A motor sticks out of the rear hatch of a robot's elbow, and this part closes the hatch over it against plastic dust and oil mist; it comes off for service, and 1,000 a year are needed. The hatch's flat seat is 176 mm wide, 128 mm at its lower end, and 204 mm long; from a datum on its centre line, 14 mm above the lower edge, M4 threads lie at x ±54, y -4 and x ±79, y 104, and a foam gasket 1.5 mm thick must be squeezed to 1 mm. The motor is 60 mm wide and stands 36 mm out of the seat at its highest edge, at y 135; the part bears only its own weight and an occasional knock. The flat underside of a valve box leans over the hatch's upper end, from y 206 in the seat's plane to y 145, 78 mm out of it.

Room for the motor is needed only in the middle, so the cover is a shallow tray 24 mm high with a rounded hump rising to 58 mm. Over the motor's highest edge that leaves about 17 mm. The hump's upper end passes only 0.7 mm under the valve box, a gap to check on the first mouldings. Lifted square off its seat, the cover would strike the box; with its screws out, it is drawn off parallel to the box's underside, toward its own lower end.

A curved shell with screw seats, 1,000 times a year, suits injection moulding in ABS. The wall is 3 mm, or about 2.5 mm round the screw recesses, and the sides lean inward to leave the mould.

A 1 mm deep rebate under the rim sets the gasket's squeeze. Its 1.3 mm outer lip and 6.5 mm collars round the screws land on metal, so screws tightened to 0.25 N m cannot crush the foam further or bend the rim. That puts about 18 MPa on each collar; the 2 to 3 N m usual for M4 in metal would crush the ABS. The screw heads sit in recesses open to the side, which need no slides in the mould.

CAD program (CadQuery, mm):

```python
"""Rear cover."""

import math
import cadquery as cq

CLEAR = {2.5: 2.9, 3: 3.4, 4: 4.5, 5: 5.5, 6: 6.6, 8: 9, 10: 11, 12: 13.5, 16: 18}
GASKET_T = 1
COVER_LIP = 1.3


def outline(circles, inset=0):
    """A wire with straight sides round circles (x, y, r), anticlockwise; a negative r is a hollow."""
    rounds = [(cq.Vector(x, y, 0), r - inset) for x, y, r in circles]
    sides = []
    for (a, ra), (b, rb) in zip(rounds, rounds[1:] + rounds[:1]):
        turn = math.atan2((b - a).y, (b - a).x) - math.acos((ra - rb) / (b - a).Length)
        out = cq.Vector(math.cos(turn), math.sin(turn), 0)
        sides.append((a + out * ra, b + out * rb))
    edges = []
    for (p, q), (n, _) in zip(sides, sides[1:] + sides[:1]):
        edges += [cq.Edge.makeLine(p, q), cq.Edge.makeTangentArc(q, q - p, n)]
    return cq.Wire.assembleEdges(edges)


def drafted(circles, *levels):
    """A body with that outline, through levels of (height, inset)."""
    wires = [outline(circles, inset).moved(cq.Location((0, 0, height))) for height, inset in levels]
    return cq.Workplane(obj=cq.Solid.makeLoft(wires, True))


def seam(body, *before):
    """The edges that the last feature left: those that lie on no edge of the bodies before."""
    old = cq.Compound.makeCompound([e for b in before for e in b.edges().vals()])

    def is_new(edge):
        points = [edge.positionAt(t) for t in (0.3, 0.6)]
        return any(old.distance(cq.Vertex.makeVertex(*p.toTuple())) > 1e-3 for p in points)

    return body.edges().filter(is_new)


HATCH = [(-50, 0, 14), (50, 0, 14), (66, 104, 22), (0, 122, 68), (-66, 104, 22)]
HATCH_SCREWS = [(54, -4), (79, 104), (-79, 104), (-54, -4)]
COVER_WALL = 3
COVER_COLLAR = 6.5
REAR_COVER_H = 24


def rebate(rim, collars, d=COVER_COLLAR):
    """The gasket's room under a rim; collars carry the screws through it."""
    room = cq.Solid.extrudeLinear(outline(rim, COVER_LIP), [], cq.Vector(0, 0, GASKET_T))
    posts = cq.Workplane("XY").pushPoints(collars).circle(d / 2).extrude(GASKET_T)
    return cq.Workplane(obj=room).cut(posts)


def scallop(screw, centre, r, height, wall):
    """The recess that a screw head sits in, open toward the rim."""
    x, y = screw
    out = (cq.Vector(x, y, 0) - cq.Vector(*centre, 0)).normalized()
    circles = [(x, y, r + wall), (x + 14 * out.x, y + 14 * out.y, r + wall + 3)]
    return drafted(circles, (-1 if wall else COVER_WALL, 0), (height, -height / 30))


def rear_cover_form(wall=0):
    roof = cq.Workplane("YZ").center(104, -172).circle(230 - wall).extrude(60, both=True)
    hump = (
        drafted([(0, 17, 29), (0, 130, 48)], (0, wall), (64, wall + 12))
        .intersect(roof)
        .faces(">Z")
        .edges()
        .fillet(7 - wall)
    )

    skirt = [(0, wall)] if wall else [(0, 0), (2.5, 0)]
    base = (
        drafted(HATCH, *skirt, (REAR_COVER_H - wall, wall + 1.5))
        .faces(">Z")
        .edges()
        .fillet(12 - wall)
    )
    form = seam(base.union(hump), base, hump).fillet(4 + wall)

    for x, y in HATCH_SCREWS:
        before = form
        recess = scallop((x, y), (0, y if y > 0 else 40), 5.5 if wall else 6, 30, wall)
        form = before.cut(recess)
        if wall:
            # where the recess meets wall and roof inside
            form = (
                seam(form, before, recess)
                .filter(lambda e: GASKET_T <= e.Center().z <= REAR_COVER_H)
                .fillet(wall / 2)
            )
    if wall:
        form = form.union(rebate(HATCH, HATCH_SCREWS))
    return form


screws = HATCH_SCREWS
size = 4

shell = rear_cover_form().cut(rear_cover_form(COVER_WALL))
holes = cq.Workplane("XY").pushPoints(screws).circle(CLEAR[size] / 2).extrude(COVER_WALL)

result = shell.cut(holes)
```
